- Keeps a drone's rotor from lifting out of its bearings. It turns with the shaft at up to 3,300 rpm.
- Datum: the lower bearing's lower face. Inner ring 15 mm bore, 17.9 mm outside; the fixed outer ring begins at 18.1 mm.
- A 0.2 mm shim lies on the inner ring, and the washer must press on it.
- The shaft's end stands 0.17 mm out of the bearing. It has a recess 12.5 mm across and 2.57 mm deep, with an M4 thread beyond.
- Screw: M4 countersunk, 90°, head 8.96 mm across.
- A fixed floor lies 2.4 mm below the datum; nothing may touch it.
- Pull: 90 N thrust, plus the screw's tightening.
- Damp air. 1,200 a year.

Height is the difficulty: 2.4 mm has to hold shim, washer, screw head and running clearance. A disc 1.6 mm thick leaves 0.6 mm to the floor, but the screw's countersink is 2.2 mm deep and would break through it.

So the disc carries a spigot, 12.4 mm across and 2 mm long, that enters the shaft's recess. Together they are 3.6 mm thick. The head sinks flush and still has 1.4 mm of metal below its cone. The spigot also centres the washer to 0.05 mm, which keeps it in balance and away from the outer ring.

The disc is 17.9 mm across, the full width of the inner ring and no more. The spigot ends 0.6 mm short of the recess's floor and the shim stands 0.03 mm proud of the shaft's end, so all the screw's pull goes into the ring. The 0.03 mm is the gap that counts: the shim is picked to keep it, since a washer that sits on the shaft's end leaves the ring loose.

7075-T6 gives a firm seat for a small screw head. Bare, it would pit in damp air against the steel shaft, so the washer is anodised. Disc, spigot and countersink are turned in one chucking, then parted off, so the screw's seat runs true with the spigot.

The part in OpenSCAD (millimetres):

```openscad
// End washer. z = 0 is the disc's lower face, 1.8 mm below the bearing's lower face; the spigot points up.

$fn = 96;

CLEAR = 4.5;  // clearance hole for M4
SUNK_HEAD = 8.96;  // ISO 10642, M4: across
RACE_D = 17.9;
END_WASHER_T = 1.6;
END_SPIGOT = [12.4, 2];  // diameter, height
CHAMFER = 0.3;

END_WASHER = [
    [SUNK_HEAD / 2, 0],
    [RACE_D / 2 - CHAMFER, 0],
    [RACE_D / 2, CHAMFER],
    [RACE_D / 2, END_WASHER_T],
    [END_SPIGOT[0] / 2, END_WASHER_T],
    [END_SPIGOT[0] / 2, END_WASHER_T + END_SPIGOT[1]],
    [CLEAR / 2, END_WASHER_T + END_SPIGOT[1]],
    [CLEAR / 2, (SUNK_HEAD - CLEAR) / 2],
];

module washer() {
    rotate_extrude()
        polygon(END_WASHER);
}

washer();
```
